Two sliding latch rods under a drone are tied together at both ends by a cross bar, so that neither lags behind. Design the corner block that joins rod and bar; 80 a year.

Datum: the rod's axis, where it leaves its guide. The rod is 6 mm thick, stands 4 mm out of the guide at the end of its travel, and has an M3 thread 8 mm deep in its end. Your block must touch the guide's face at that moment and so stop the rod; this face is 18 mm wide and reaches from 8 mm below the axis to 16 mm above. The cross bar is a tube 8 mm in diameter, at right angles to the rod and level with it. Its end lies 7 mm inboard of the rod's axis.

The load is uneven friction between the rods, 30 N at most. The frame is 16 mm above the axis and the box's lid 21 mm below. Outdoors, -20 to +50 °C.

Two round ends meet here at right angles, so the block is 22 mm long, 16 mm high and 12 mm deep with a socket for each. At 16 mm high it stays within the guide's face below the axis and half way to the frame above.

The rod's socket is 4 mm deep, equal to what stands out of the guide. The block's flat back therefore meets the guide just as the rod seats. A 3.4 mm hole runs on through the remaining 8 mm, and an M3x14 screw reaches 6 mm into the rod.

The bar's socket is 8.2 mm wide and 7 mm deep for glue. It lies at half depth, with 1.9 mm of wall on each side, and ends 3.8 mm short of the rod's socket.

Forces are small, so ASA is enough. It is printed with the rod's socket upward.

The part in FreeCAD (millimetres):

```python
"""Bar end. Joins a rod to a cross bar, and stops on the guide, which lies at z = 0."""

import FreeCAD as App
import Part
from FreeCAD import Vector

CLEAR_M3 = 3.4
LEAD_IN = 0.4
ROD_D = 6
BAR_D = 8
BAR_SOCKET = 7
BAR_END = (22, 12, 16)
BAR_END_OUT = 8
ROD_SOCKET = 4


def lead_in(d):
    """A chamfer at the mouth of a hole that runs up from z = 0."""
    return Part.makeCone(d / 2 + LEAD_IN, d / 2 - LEAD_IN, 2 * LEAD_IN)


length, depth, height = BAR_END
block = Part.makeBox(length, height, depth, Vector(BAR_END_OUT - length, -height / 2, 0))
block = block.makeFillet(3, [e for e in block.Edges if e.BoundBox.ZLength > depth / 2])

rod_socket = Part.makeCylinder(ROD_D / 2 + 0.15, ROD_SOCKET)
screw_hole = Part.makeCylinder(CLEAR_M3 / 2, depth)
bar_socket = Part.makeCylinder(
    BAR_D / 2 + 0.1, BAR_SOCKET, Vector(BAR_END_OUT - length, 0, depth / 2), Vector(1, 0, 0)
)

block = block.cut(rod_socket)
block = block.cut(lead_in(ROD_D + 0.3))
block = block.cut(screw_hole)
block = block.cut(bar_socket)

result = block.removeSplitter()
Part.show(result)
```
